The frame of a small outdoor cart is built from 20 mm square bars with a 6.2 mm slot along the middle of each face. Wherever two bars meet at a right angle, one piece in the inner corner has to hold them square. M5 nuts sit in the slots, and their button screws have heads 9.5 mm across and 2.75 mm high. The worst corner sees about 30 N trying to pull one bar off the other. The piece may not stand out beyond the bars' 20 mm width. Each cart has 12 such corners, so 240 pieces a year, which must stand rain and spray.

An angle section already has the form, so I saw it from 20 x 20 x 3 mm extruded 6063 and drill it in a jig. A cast corner would need a tool that 240 pieces a year don't repay.

It is 18 mm wide, which leaves 1 mm of bar on each side. Each leg has one 5.5 mm hole, 12.5 mm from the outer corner. That place suits the screw heads: one head's edge is 7.75 mm from the corner, while the other head's top stands at 5.75 mm, so they pass with 2 mm between them. Towards the leg's end 2.75 mm remain beside the head.

With 30 N at the screw, the leg bends at its root with 30 x 9.5 = 285 N mm. Over 18 x 3² / 6 = 27 mm³ that is about 11 MPa. Black anodising keeps off the weather.

CAD program (build123d, mm):

```python
"""Corner bracket."""

from build123d import *

CLEAR = {2.5: 2.9, 3: 3.4, 4: 4.5, 5: 5.5}
THICK = 3
BAR = 20
BRACKET_W, BRACKET_HOLE = 18, 12.5
HIGH = (Align.CENTER, Align.CENTER, Align.MAX)


def outline(*corners):
    """A face with the corners (x, y), or (x, y, radius) where they are round."""
    face = Face(Wire.make_polygon([c[:2] for c in corners]))
    for x, y, *radius in corners:
        if radius:
            face = face.fillet_2d(radius[0], [face.vertices().sort_by_distance((x, y, 0))[0]])
    return face if face.normal_at().Z > 0 else -face


def holes(plane, points, d, depth=500):
    """Holes in the part at hand, sunk from the plane."""
    with Locations(plane), Locations(*points):
        Cylinder(d / 2, depth, align=HIGH, mode=Mode.SUBTRACT)


BRACKET_SEATS = [Plane((BRACKET_HOLE, THICK, 0), x_dir=(1, 0, 0), z_dir=(0, 1, 0)), Plane((THICK, BRACKET_HOLE, 0), x_dir=(0, 1, 0), z_dir=(1, 0, 0))]

with BuildPart() as bracket:
    with BuildSketch():
        add(outline((0, 0), (BAR, 0), (BAR, THICK), (THICK, THICK), (THICK, BAR), (0, BAR)))
    extrude(amount=BRACKET_W / 2, both=True)
    for seat in BRACKET_SEATS:
        holes(seat, [(0, 0)], CLEAR[5])

result = bracket.part
```
